A hydraulic cylinder pushes a machine's chassis sideways along its front axle, and two of these parts, one on each side of the cylinder's fixed eye, anchor it to the chassis. The eye is 54 mm wide on a 20 mm pin. The pin's centre is 20 mm left of the machine's centreline and 30 mm above the flat tops of two steel brackets. Those brackets are 45 mm thick, with inner faces 326 mm apart, and their tops are flat for 50 mm before and behind the eye's centre. The cylinder pushes with 20 kN and pulls with 14, along the line from bracket to bracket. That makes 400 pieces a year, in a place that gets road dirt.

Each piece takes half the push, 10 kN, and carries it to both brackets. A flat plate on edge does this, so it is laser-cut from 15 mm S355, welded across the bracket tops and painted with the chassis. The laser cuts the pin hole to 18 mm only, since it can't hold the ground pin's 0.05 mm of play through 15 mm of plate. Once both pieces are welded on, their holes are bored and reamed to 20 mm in one line, and masked before painting.

It is 400 mm long. The brackets' outer faces are 416 mm apart, so 8 mm of bracket top stays free at each end for a fillet weld. At 60 mm high, the plate has its pin hole on the middle line, 30 mm above the brackets as asked. Bearing pressure in the hole is 10,000 / (20 × 15) = 33 MPa, which is low for this steel.

The hole sits 20 mm off the middle of the length. The same piece serves on both sides of the eye, set the same way round.

The model, in CadQuery:

```python
"""Shift beam, drawn lying flat: x points to the machine's left, y up and z forward.

The origin is on the machine's centreline at the pin's height, 30 mm above the bracket tops.
"""

import cadquery as cq

BRACKET_Y = 163
BRACKET = 45
BRACKET_TOP = 235
SHIFT_Z = 265
SHIFT_BASE_Y = 20
SHIFT_PLATE = 15
SHIFT_PIN = 20


def make_shift_beam():
    return (
        cq.Workplane("XY")
        .rect(2 * (BRACKET_Y + BRACKET - 8), 2 * (SHIFT_Z - BRACKET_TOP))
        .moveTo(SHIFT_BASE_Y, 0)
        .circle(SHIFT_PIN / 2)
        .extrude(SHIFT_PLATE)
    )


result = make_shift_beam()
```
